We need 3,000 a year of the flexing gear for a 100:1 strain wave reducer, which carries 10.5 N m at every start and stop and 23 N m for a moment to a link bolted flat against its back, the datum for heights. An oval ball bearing, 27.4 mm mean diameter and 4 mm wide, is pushed in from the front to lie at 9.3 to 13.3 mm and lifts the wall by 0.14 mm at up to 8,500 rpm, into a fixed gear of 202 teeth on a 28.44 mm pitch circle whose front is at 13.5 mm. The housing, 52 mm across, sits at 1.5 mm with a 40 mm bore, sixteen M2.5 places on a 47 mm circle, two of them for pan heads of 3.8 x 0.8 mm that must not stand out from the back, and a 2 mm pin standing 1 mm proud at 23.3 mm radius, 11.25 degrees past one of those two; a fixed ring with a 30 mm bore starts at 2.7 mm.

Two teeth fewer than the fixed gear's 202 give 100:1, so it has 200 on a 28.16 mm pitch circle. The link bolts on outside, which makes the part a short hat: toothed tube, diaphragm and a 1.5 mm brim.

Tube and diaphragm are 0.13 mm thick. A thicker wall bends harder under the fixed 0.14 mm lift, and at 23 N m this one has about 149 MPa of shear. The knee has a 0.8 mm radius, and the tooth roots are fully rounded.

By estimate the roots see 400 MPa to and fro at 10.5 N m. The 42CrMo4 is therefore quenched and tempered to 42 to 44 HRC before cutting. The part is turned round and toothed while its wall is thick, then bored thin, drilled and tumbled.

A 15 degree lead-in at the mouth guides the oval bearing. A 39.98 mm spigot centres the brim, pockets 0.9 mm deep sink the two screws, and a blind pocket shuts in the pin.

CAD program (CadQuery, mm):

```python
"""Flexspline. A short hat: its toothed end flexes, and its brim carries the torque to the housing."""

import math
import cadquery as cq

M25_CLEAR = 2.7
EDGE = 0.2  # broken edges
HOLE_EDGE = 0.1
PILOT_PLAY = 0.02  # on the diameter, off each spigot
OUTSIDE_D = 52.0
BRIM_T = 1.5
HOUSING_T = 10.0
SPLINE_PROUD = 2.0
HOUSING_TOP = BRIM_T + HOUSING_T
TOP = HOUSING_TOP + SPLINE_PROUD
FLEX_TEETH = 200
FLEX_PITCH_D = 28.16
PRESSURE_ANGLE, FLANK_H = 12, 0.05  # the straight flank between pitch circle and root
ADDENDUM = 0.09
FLEX_ARC_R = 0.22
FLEX_GAP = 0.24
FLEX_TIP_D = FLEX_PITCH_D + 2 * ADDENDUM
GAP_OVERRUN = 0.02  # the cutter's form reaches so far past the tips
HOUSING_BORE = 40.0  # H7, takes the brim's spigot
HOUSING_BOLT_CIRCLE = 47.0
HOUSING_BOLTS = 8  # and as many tapped holes between them
HOUSING_STEP = 180 / HOUSING_BOLTS
PLUG_ANGLE = 180 + HOUSING_STEP / 2
PIN_R = 23.3
PIN_POCKET_D, PIN_POCKET_DEPTH = 2.1, 1.1  # in the brim
FLEX_BORE = 27.4
FLEX_SUNK = 0.2  # below the fixed gear's front, clear of what is bolted to it
FLEX_TOP = TOP - FLEX_SUNK
MOUTH_LEAD = (0.08, 0.3)  # 15 degree lead-in for the wave generator: step, length
TUBE_WALL = 0.13
DIAPHRAGM_T = 0.13
BRIM_SPIGOT_H = 0.8
BRIM_RECESS_D = 39.0
KNEE_R, RECESS_R = 0.8, 0.4
TOOTH_W, TOOTH_RUNOUT = 3.6, 0.6
BRIM_POCKET_W, BRIM_POCKET_DEPTH = 4.2, 0.9
BRIM_SCREWS = 2
DIAPHRAGM_Z = BRIM_T + BRIM_SPIGOT_H


def polar(radius, degrees):
    return radius * math.cos(math.radians(degrees)), radius * math.sin(math.radians(degrees))


def gap_line(width, arc_r, height):
    """The closed outline of a tooth gap: x = 0 is the pitch circle, the root lies toward +X, and the arcs end at x = -height."""
    slope = math.radians(PRESSURE_ANGLE)
    tip_slope = math.asin(math.sin(slope) + height / arc_r)

    def on_arc(angle):
        return (
            arc_r * (math.sin(slope) - math.sin(angle)),
            width / 2 + arc_r * (math.cos(slope) - math.cos(angle)),
        )

    tip, middle = on_arc(tip_slope), on_arc((slope + tip_slope) / 2)
    foot = (FLANK_H, width / 2 - FLANK_H * math.tan(slope))
    return (
        cq.Workplane("XY")
        .moveTo(tip[0], -tip[1])
        .threePointArc((middle[0], -middle[1]), (0, -width / 2))
        .lineTo(foot[0], -foot[1])
        .tangentArcPoint(foot, relative=False)
        .lineTo(0, width / 2)
        .threePointArc(middle, tip)
        .close()
    )


bore_r, tube_r, spigot_r = FLEX_BORE / 2, FLEX_BORE / 2 + TUBE_WALL, (HOUSING_BORE - PILOT_PLAY) / 2
recess_r, outside_r, tip_r = BRIM_RECESS_D / 2, OUTSIDE_D / 2, FLEX_TIP_D / 2
band_z, back_z = FLEX_TOP - TOOTH_W, DIAPHRAGM_Z - DIAPHRAGM_T
outer_knee_r = KNEE_R + DIAPHRAGM_T
lead_step, lead_length = MOUTH_LEAD

# Tooth band and tube, and behind them diaphragm, spigot and brim
flexspline = (
    cq.Workplane("XZ")
    .moveTo(bore_r, FLEX_TOP - lead_length)
    .lineTo(bore_r, back_z + outer_knee_r)
    .tangentArcPoint((outer_knee_r, -outer_knee_r))
    .lineTo(recess_r - RECESS_R, back_z)
    .tangentArcPoint((RECESS_R, -RECESS_R))
    .lineTo(recess_r, EDGE)
    .lineTo(recess_r + EDGE, 0)
    .lineTo(outside_r - EDGE, 0)
    .lineTo(outside_r, EDGE)
    .lineTo(outside_r, BRIM_T - EDGE)
    .lineTo(outside_r - EDGE, BRIM_T)
    .lineTo(spigot_r, BRIM_T)
    .lineTo(spigot_r, DIAPHRAGM_Z - HOLE_EDGE)
    .lineTo(spigot_r - HOLE_EDGE, DIAPHRAGM_Z)
    .lineTo(tube_r + KNEE_R, DIAPHRAGM_Z)
    .tangentArcPoint((-KNEE_R, KNEE_R))
    .lineTo(tube_r, band_z - TOOTH_RUNOUT)
    .lineTo(tip_r, band_z)
    .lineTo(tip_r, FLEX_TOP - HOLE_EDGE)
    .lineTo(tip_r - HOLE_EDGE, FLEX_TOP)
    .lineTo(bore_r + lead_step, FLEX_TOP)
    .close()
    .revolve(360, (0, 0, 0), (0, 1, 0))
)

flexspline = (
    flexspline.copyWorkplane(cq.Workplane("XY", origin=(0, 0, BRIM_T)))
    .polarArray(HOUSING_BOLT_CIRCLE / 2, 0, 360, 2 * HOUSING_BOLTS)
    .hole(M25_CLEAR)
    # Blind pocket that takes the end of the housing's pin and shuts it in
    .pushPoints([polar(PIN_R, PLUG_ANGLE)])
    .hole(PIN_POCKET_D, PIN_POCKET_DEPTH)
)

# Pockets that sink the two brim screws
pockets = (
    cq.Workplane("XY")
    .polarArray((HOUSING_BOLT_CIRCLE + BRIM_POCKET_W) / 2, 0, 360, BRIM_SCREWS)
    .slot2D(2 * BRIM_POCKET_W, BRIM_POCKET_W)
    .extrude(BRIM_POCKET_DEPTH)
)
flexspline = flexspline.cut(pockets)

# Outer teeth, which run out on the taper behind the band
gap = (
    gap_line(FLEX_GAP, FLEX_ARC_R, ADDENDUM + GAP_OVERRUN)
    .extrude(-(TOOTH_W + TOOTH_RUNOUT))
    .rotate((0, 0, 0), (0, 0, 1), 180)
    .val()
)
gaps = (
    cq.Workplane("XY", origin=(0, 0, FLEX_TOP))
    .polarArray(FLEX_PITCH_D / 2, 180 / FLEX_TEETH, 360, FLEX_TEETH)
    .eachpoint(lambda loc: gap.moved(loc), True)
)
flexspline = flexspline.cut(gaps)

result = flexspline
```
